Each wheel of a rail cart hangs in two bearing housings that bolt up against a seat inside a box beam. This note covers that seat; we need 240 a year.

Datum: the wheel's centre, outward positive.
- Beam webs: inner faces at -88 and +102.
- A bulkhead closes the beam 190 toward the cart's middle.
- The seat's underside is 88 above the axle.
- Wheel: 296 over the flange, 88 wide. It rises through the seat.
- Housing feet: 244 long and 38 wide, centred 67 to each side of the wheel. Each takes two M16 x 50 bolts, 196 apart along the track; foot, shim and washer use up 31 mm.

A foot pushes up with at most 14.7 kN, the rail's side force included. The frame is welded and can't be machined afterwards, only drilled and tapped.

The feet push upward, so the bolts carry no wheel load; they clamp the feet against side force and hold the wheel when the cart is lifted. What matters is a stiff, flat face with good threads. I use 20 mm S235 plate, laser-cut and welded between the webs.

The plate is 190 wide, to fill the beam, and 380 long, reaching 190 each way from the axle. A window of 96 x 270 passes the wheel. At the underside the flange is 2 × √(148² − 88²) = 238 long, so 16 mm stays free at each end and 4 mm at each side.

The window leaves each foot on a strip held by its web. At the outer side the lever is 35 mm: 14,700 × 35 / (244 × 20² / 6) = 32 MPa.

The bolts reach 19 mm into the plate, and 20 mm gives them full thread. The four holes are tapped M16 after welding, so that weld shrinkage doesn't shift them.

CAD program (FreeCAD, mm):

```python
"""Seat plate. The origin is on its underside, 88 above the wheel's centre; X points outward, Y along the track, Z up.
BEAM_IN, BEAM_OUT and WHEEL_X are measured from the cart's middle."""

import FreeCAD as App
import Part
from FreeCAD import Vector

SIDES = (-1, 1)
PLATE = 10
BEAM_IN = 640
BEAM_OUT = 850
BEAM_ROOM = BEAM_OUT - BEAM_IN - 2 * PLATE
BEAM_X = (BEAM_IN + BEAM_OUT) / 2
WHEEL_X = 738
HOUSING_AT = 48
HOUSING_W = 38
FOOT_BOLTS = 196
FOOT_BOLT = 16
SEAT_L, SEAT_T, WINDOW_L, WINDOW_W, WINDOW_R = 380, 20, 270, 96, 12
BOLT_OFFSET = HOUSING_AT + HOUSING_W / 2


def grid(width, depth):
    return [(i * width / 2, j * depth / 2) for i in SIDES for j in SIDES]


seat = Part.makeBox(BEAM_ROOM, SEAT_L, SEAT_T, Vector(BEAM_X - WHEEL_X - BEAM_ROOM / 2, -SEAT_L / 2, 0))

window = Part.makeBox(WINDOW_W, WINDOW_L, SEAT_T, Vector(-WINDOW_W / 2, -WINDOW_L / 2, 0))
corners = [e for e in window.Edges if e.BoundBox.ZLength > SEAT_T / 2]
window = window.makeFillet(WINDOW_R, corners)

bolts = [Part.makeCylinder(FOOT_BOLT / 2, SEAT_T, Vector(x, y, 0)) for x, y in grid(2 * BOLT_OFFSET, FOOT_BOLTS)]

result = seat.cut([window] + bolts)
Part.show(result)
```
